Loose parts are scattered in this shaken frame-shaped tray until a suction cup picks them. Users lift it off by hand to empty it.

Datum: centre, underside.
- It sits on a moving plate of 262 x 180 mm, corner radius 12, and should match it. Its top may be 25 mm up at most.
- Two 8 mm pins, whose noses taper to 3.5 mm, stand at x ±123.5, y 0, 5.2 mm high.
- Four ring magnets, 10 x 4 mm, are fixed into its underside by M3 screws at x ±124.2, y ±74, flush.
- A separate translucent floor, 234 x 170 x 3 mm, comes in from below on M3 screws at x ±111, y ±77. At least 200 x 150 mm of it must stay open.

It shakes 1.5 mm each way at about 40 Hz, and the drive has little force to spare. Keep the noise down and don't scratch the parts. 200 a year; a mould is beyond the budget.

Weight, noise and kindness to parts all point to plastic. Acetal also mills cleanly and holds threads, and at 200 a year milling avoids a mould.

The rim is 21.7 mm high. Its inner walls slope 15°, so parts slide back to the floor, and they leave 207 x 158 mm open. The floor sits in a 3 mm recess, flush with the underside.

One pin enters a round hole of 8.2 mm, the other a slot of 9.4 x 8.2 mm, so small errors in pin spacing do not jam the tray. With a 0.6 mm lead-in, the tapered noses find their holes from almost 3 mm aside.

Two finger grips, 96 and 30 mm wide and 13 mm deep, are cut into each end. They leave 2.5 mm above and below, save weight and stop short of the magnets. The ends are therefore the thick sides; the long sides are only 6 mm at the top. The outer top edge is chamfered by 0.8 mm.

The part in CadQuery (millimetres):

```python
"""Tray. A rim with sloping walls and two finger grips in each end; the floor is let in from below."""

import cadquery as cq

PITCH = {2.5: 0.45, 3: 0.5, 4: 0.7, 5: 0.8, 6: 1, 8: 1.25, 16: 1, 32: 1.5}
FEEDER = (262, 180)
FEEDER_H = 121.5
FEEDER_R = 12
FRAME_Z = 95
FRAME_T = 4.76
TRAY_Z = FRAME_Z + FRAME_T
TRAY_H, TRAY_MOUTH, TRAY_MOUTH_R, TRAY_SLOPE = FEEDER_H - TRAY_Z, (217, 168), 9, 15
TRAY_FLOOR, TRAY_FLOOR_T, TRAY_SCREWS = (234, 170), 3, (222, 154)
TRAY_GRIPS, TRAY_GRIP_DEPTH, TRAY_GRIP_WALL = [(-67, 29), (33, 63)], 13, 2.5
MAGNETS, MAGNET, TRAY_PIN, TRAY_PIN_X = (248.4, 148), (10, 4), (8, 10), 123.5  # four pairs hold 80 N; the full stroke at 40 Hz lifts the tray and its floor, 0.46 kg, with 40
MAGNET_SEAT = 10.1
TRAY_LEAD_IN = 0.6
TRAY_EDGE = 0.8


def corners(size, z=0):
    """A workplane at height z with a point in each corner."""
    return cq.Workplane("XY", origin=(0, 0, z)).rarray(size[0], size[1], 2, 2)


def drill(body, size, z, d, depth):
    return body.cut(corners(size, z).circle(d / 2).extrude(depth))


def tap(body, at, z, size, depth):
    """A blind thread; the drill goes three pitches deeper."""
    body = drill(body, at, z, size, depth)
    return drill(body, at, z, round(size - PITCH[size], 1), depth + 3 * PITCH[size])


def chamfer_mouth(body, size, d, width):
    return body.cut(corners(size).circle(d / 2 + width).extrude(width, taper=45))


tray = (
    cq.Workplane("XY")
    .rect(*FEEDER)
    .extrude(TRAY_H)
    .edges("|Z")
    .fillet(FEEDER_R)
    .faces(">Z")
    .edges()
    .chamfer(TRAY_EDGE)
)

mouth = (
    cq.Workplane("XY", origin=(0, 0, TRAY_H))
    .workplane(invert=True)
    .placeSketch(cq.Sketch().rect(*TRAY_MOUTH).vertices().fillet(TRAY_MOUTH_R))
    .extrude(TRAY_H - TRAY_FLOOR_T, taper=TRAY_SLOPE)
)
floor = (
    cq.Workplane("XY")
    .rect(TRAY_FLOOR[0] + 0.6, TRAY_FLOOR[1] + 0.6)
    .extrude(TRAY_FLOOR_T)
    .edges("|Z")
    .fillet(5.3)
)
tray = tray.cut(mouth).cut(floor)

for x in (-FEEDER[0] / 2, FEEDER[0] / 2 - TRAY_GRIP_DEPTH):
    for y0, y1 in TRAY_GRIPS:
        grip = (
            cq.Workplane("YZ", origin=(x, (y0 + y1) / 2, TRAY_H / 2))
            .rect(y1 - y0, TRAY_H - 2 * TRAY_GRIP_WALL)
            .extrude(TRAY_GRIP_DEPTH)
            .edges("|X")
            .fillet(3.3)
        )
        tray = tray.cut(grip)

tray = tap(tray, TRAY_SCREWS, TRAY_FLOOR_T, 3, 8)
tray = drill(tray, MAGNETS, 0, MAGNET_SEAT, MAGNET[1])
tray = chamfer_mouth(tray, MAGNETS, MAGNET_SEAT, 0.6)
tray = tap(tray, MAGNETS, MAGNET[1], 3, 7)

pin_hole = cq.Workplane("XY").center(-TRAY_PIN_X, 0).circle(TRAY_PIN[0] / 2 + 0.1).extrude(TRAY_GRIP_WALL)
pin_slot = (
    cq.Workplane("XY")
    .center(TRAY_PIN_X, 0)
    .slot2D(TRAY_PIN[0] + 1.4, TRAY_PIN[0] + 0.2)
    .extrude(TRAY_GRIP_WALL)
)
pin_mouths = cq.selectors.BoxSelector(
    (-TRAY_PIN_X - 5, -5, -0.1), (-TRAY_PIN_X + 5, 5, 0.1), boundingbox=True
) + cq.selectors.BoxSelector(
    (TRAY_PIN_X - 5, -5, -0.1), (TRAY_PIN_X + 5, 5, 0.1), boundingbox=True
)
tray = tray.cut(pin_hole).cut(pin_slot).edges(pin_mouths).chamfer(TRAY_LEAD_IN)

result = tray
```
